- Presses on the closed tops of 96 sample tubes and keeps them at 105 °C, so that nothing condenses there.
- Datum: pressing face, its centre.
- Tubes: 12 x 8 at 9 mm pitch, or a sample plate 127.8 x 85.5. Warm air should stay round them.
- Surrounding frame: opening 138 x 101.
- A 90 W foil heater, 124 x 87, goes on the back. From 25 to 105 °C in 5 minutes.
- Hangs from a carriage whose underside is 18 up, on four shoulder screws (M4) at ±46, ±26, shoulders seated 12 up. It must float up by 6 and then stop on the carriage.
- Round each screw a spring, 13.6 outside and 11 inside, free length 17.5, 6.25 N/mm. Together they start at 100 N.
- At full float a 10 mm screw tip comes to 2.5 above the face, on centre.
- Load 300 N; 3,000 a year.

Four springs starting at 25 N each are squeezed by 4 mm to 13.5 mm. With the carriage 18 mm up, that makes the plate 4.5 mm thick.

Aluminium spreads the heater's warmth evenly. The plate weighs about 173 g, or 156 J/K, so 80 °C of rise at 90 W takes 140 s before losses, half the time allowed.

It is milled from 6061 and anodised black. Four 10 mm posts stand 12 mm above the face. They seat the shoulder screws, centre the springs, and after 6 mm of float meet the carriage as its stop. Their M4 holes end 1.4 mm short of the face, which stays unbroken.

A pocket, 12 mm across and 2.5 mm deep, clears the screw's tip by 0.5 mm at full float.

A skirt 6 mm deep and 1.5 mm thick holds warm air round the tubes. It is 131 x 94 mm inside, so it passes over a sample plate, and 134 x 97 mm outside, 2 mm clear of the frame. Its inside corners have a 3 mm radius for the cutter.

The model, in CadQuery:

```python
"""Heated plate. Its face, which bears on the caps, is z = 0."""

import cadquery as cq

SIDES = (-1, 1)


def pairs(x, *others):
    """Places left and right of the middle."""
    return [(s * x, other) for other in others for s in SIDES]


PLATE, PLATE_Z, PLATE_T, SKIRT_H, SKIRT_T = (134, 97), 204.5, 4.5, 6, 1.5
BRIDGE_Z = 227.5
CARRIAGE_T = 3
POSTS = pairs(46, -26, 26)
CARRIAGE_Z = BRIDGE_Z - 2 - CARRIAGE_T
FLOAT = 6
POST_D = 10
POST_Z = CARRIAGE_Z - FLOAT
TIP_ROOM = (12, 2.5)  # a pocket in the heated plate clears the screw's tip over the whole float


def slab(length, width, h, r):
    """A block with rounded corners and its root on z = 0."""
    return (
        cq.Workplane("XY")
        .rect(length, width)
        .extrude(h)
        .edges("|Z")
        .fillet(r)
    )


def grown(size, by):
    return size[0] + 2 * by, size[1] + 2 * by


TAP_DEPTH = 10.6
POST_H = POST_Z - PLATE_Z

plate = (
    slab(*PLATE, SKIRT_H + PLATE_T, 3 + SKIRT_T)
    .cut(slab(*grown(PLATE, -SKIRT_T), SKIRT_H, 3))
    .translate((0, 0, -SKIRT_H))
)

posts = (
    cq.Workplane("XY", origin=(0, 0, PLATE_T))
    .pushPoints(POSTS)
    .circle(POST_D / 2)
    .extrude(POST_H - PLATE_T)
)
taps = (
    cq.Workplane("XY", origin=(0, 0, POST_H))
    .pushPoints(POSTS)
    .circle(2)  # M4
    .extrude(-TAP_DEPTH)
)
tip_room = (
    cq.Workplane("XY", origin=(0, 0, PLATE_T))
    .circle(TIP_ROOM[0] / 2)
    .extrude(-TIP_ROOM[1])
)

result = plate.union(posts).cut(taps).cut(tip_room)
```
